A line-following robot reads the floor with eight infrared sensors under a small board. This part holds the board and keeps stray light out. Coordinates are from the board's centre: x left, y rearward.

- Board: 45.4 x 17.4 x 1.6 mm, corners 3.2 mm, underside 6 mm above the floor.
- Sensors: 5 mm pitch, centred on (0, -1.4). Each needs a view of 3.5 x 6 mm, shielded from the next.
- Clipped leads, up to 2 mm long, lie below the board: seven at 2 mm pitch centred on (8, -6.7), five centred on (-10, -6.7), and one at (19.5, 5.3).
- The board has 2.7 mm holes at (±10.5, 5.3), under threaded M2.5 spacers.
- Plugs rise 8 mm above the board.
- A skid foot begins at y = -11.5.
- Keep at least 1.3 mm off the floor.
- 20 N knock from the front.
- Five a year.

I make an open tub, milled from black acetal. It blocks light, doesn't short the board and shrugs off knocks. Five a year don't justify a mould.

The tub is 50 x 22 x 16.5 mm with 2 mm walls, which gives the board 0.3 mm of play and stays 0.5 mm off the skid foot. The floor is 4.5 mm thick, so the underside runs 1.5 mm above the boards. The walls rise past the plugs and shade them. If 20 N hits the front wall's top and only 20 mm of its width works, the stress is about 18 MPa.

Each sensor has its own 3.8 x 6.4 mm window, with 1.2 mm webs between them. Pockets 2.2 mm deep take the clipped leads, so the board lies flat.

Two M2.5 screws go up through floor and board into the spacers. Their heads sit in 3 mm counterbores, clear of the floor. Corner radii of 3.2 and 1.1 mm suit 6 and 2 mm cutters.

The model, in CadQuery:

```python
"""Sensor shroud. A black tub: the board lies on its floor, and each sensor looks down through a window of its own.

The model's origin lies on the tub's underside, below the board's centre. The y places among the constants are
measured from the robot's axle, 88 mm behind that centre; the code subtracts SHROUD_Y to bring them here.
"""

import cadquery as cq

CLEAR = {2: 2.2, 2.5: 2.7, 3: 3.2}
SHROUD_W = 50
SHROUD_L = 22
SHROUD_H = 16.5
SHROUD_R = 2
SHROUD_Y = -88
SHROUD_WALL, SHROUD_FLOOR, POCKET_R = 2, 4.5, 3.2
SENSORS, SENSOR_PITCH, SENSOR_Y = 8, 5, -89.4
WINDOW_W, WINDOW_L, WINDOW_R = 3.8, 6.4, 1.1
LEAD_RELIEF_W, LEAD_RELIEF_END, LEAD_RELIEF_H = 2.4, 1.5, 2.2
HANGER_X, HANGER_Y = 10.5, -82.7
HEAD_BORE, HEAD_BORE_H = 5.5, 3
SENSOR_END_PIN_X, SENSOR_PLUG_Y = 14, -94.7
SENSOR_WAYS, SHORT_SENSOR_WAYS = 7, 5  # unlike plugs can't be swapped; the longer one, on the left, carries the supply
BOND_PAD = (19.5, -82.7)
PH_PITCH = 2
SIDES = (1, -1)  # left, right


def pair(x, y):
    return [(side * x, y) for side in SIDES]


SENSOR_XS = [(k - (SENSORS - 1) / 2) * SENSOR_PITCH for k in range(SENSORS)]
SENSOR_PORTS = [((side * (SENSOR_END_PIN_X - (ways - 1) * PH_PITCH / 2), SENSOR_PLUG_Y), ways) for side, ways in zip(SIDES, (SENSOR_WAYS, SHORT_SENSOR_WAYS))]
LEAD_RELIEFS = [((x, y - SHROUD_Y), (ways - 1) * PH_PITCH + 2 * LEAD_RELIEF_END) for (x, y), ways in SENSOR_PORTS]  # place in the shroud, length

floor = cq.Workplane("XY", origin=(0, 0, SHROUD_FLOOR))

pocket = (
    floor.rect(SHROUD_W - 2 * SHROUD_WALL, SHROUD_L - 2 * SHROUD_WALL)
    .extrude(SHROUD_H)
    .edges("|Z")
    .fillet(POCKET_R)
)
windows = (
    cq.Workplane("XY")
    .pushPoints([(x, SENSOR_Y - SHROUD_Y) for x in SENSOR_XS])
    .rect(WINDOW_W, WINDOW_L)
    .extrude(SHROUD_FLOOR)
    .edges("|Z")
    .fillet(WINDOW_R)
)
part = (
    cq.Workplane("XY")
    .rect(SHROUD_W, SHROUD_L)
    .extrude(SHROUD_H)
    .edges("|Z")
    .fillet(SHROUD_R)
    .cut(pocket)
    .cut(windows)
)

# room for the clipped leads of the sockets and the bond wire
for at, length in LEAD_RELIEFS:
    part = part.cut(floor.pushPoints([at]).slot2D(length, LEAD_RELIEF_W).extrude(-LEAD_RELIEF_H))
part = part.cut(
    floor.pushPoints([(BOND_PAD[0], BOND_PAD[1] - SHROUD_Y)]).circle(LEAD_RELIEF_W / 2).extrude(-LEAD_RELIEF_H)
)

result = (
    part.faces("<Z")
    .workplane(origin=(0, 0, 0))
    .pushPoints(pair(HANGER_X, SHROUD_Y - HANGER_Y))
    .cboreHole(CLEAR[2.5], HEAD_BORE, HEAD_BORE_H)
)
```
